We need a nut that holds a turning sleeve in its two bearings, in a screw drive that reverses all day at up to 1,200 rpm.

Take the outer face of the last bearing's inner ring as zero, and measure away from the bearings. The sleeve is 25 mm in diameter and carries an M25 × 1.5 thread from 0 to 16 mm. The inner ring is 28.8 mm outside; the standing outer ring begins at 29.3 mm. The bearing block surrounds the nut with a 33 mm bore up to 9 mm, and is open beyond that.

The drive's thrust is 790 N, with peaks of 1,700 N, and in one direction it all passes through the nut. It must not work loose, and a fitter must be able to tighten it with the block in place. Volume: 300 a year.

The block's bore limits the outside to under 33 mm, so the nut is 32 mm round. It is turned from stainless steel 303 and threaded in one set-up, so that its face runs square to the thread.

A nose 28.5 mm across and 1 mm high bears on the inner ring and clears the outer one.

The sleeve's thread ends at 0, but the two bearings together may be 0.5 mm narrow. A nut threaded right up to its nose then jams on the thread's end before it reaches the inner ring, and fails to clamp the bearings. So the mouth is bored out to 25.5 mm, 2 mm deep from the nose's face: 0.5 mm for the bearings and 1.5 mm for a pitch of run-out. The 14 mm of thread that remain are ample.

The nut is 16 mm long, and 14 mm of that are thread. That is more than strength needs: 1,700 N makes less than 4 MPa of shear. The length brings the tightening holes out of the block. They lie 12.5 mm from the bearing, centred 3.5 mm beyond the bore, where a hook spanner reaches them.

At the same height an M3 hole goes through the 3.5 mm wall. A set screw 3 mm long locks the thread there without standing out.

CAD program (OpenSCAD, mm):

```openscad
// Ring nut. M25 x 1.5, with a nose for the inner ring, two holes for a hook spanner and a locking screw.

$fn = 96;
eps = 0.01;

SLEEVE_BEARING = [25, 37, 7, 28.8];  // 71805
SPACER_D = 28.5;
RING_NUT = [32, 16];
RING_HOLES_Z = 12.5;
RING_MOUTH = [25.5, 2];  // clears the end of the sleeve's thread, as the bearings may be 0.5 narrow
SIDES = [1, -1];

r = SLEEVE_BEARING[0] / 2;
d = RING_NUT[0];
h = RING_NUT[1];

// A hole from the origin down along -z.
module drill(d, depth) {
    translate([0, 0, -depth])
        cylinder(d = d, h = depth + eps);
}

module nut() {
    difference() {
        rotate_extrude()
            polygon([
                [r, 0], [SPACER_D / 2, 0], [SPACER_D / 2, 1], [d / 2, 1],
                [d / 2, h - 0.5], [d / 2 - 0.5, h], [r, h]
            ]);

        // hook spanner
        for (s = SIDES)
            translate([s * d / 2, 0, RING_HOLES_Z])
                rotate([0, s * 90, 0])
                    drill(2.5, 1.6);

        // locking screw
        translate([0, d / 2, RING_HOLES_Z])
            rotate([-90, 0, 0])
                drill(3, d / 2 - r + 1);

        // mouth
        rotate([180, 0, 0])
            drill(RING_MOUTH[0], RING_MOUTH[1]);
    }
}

nut();
```
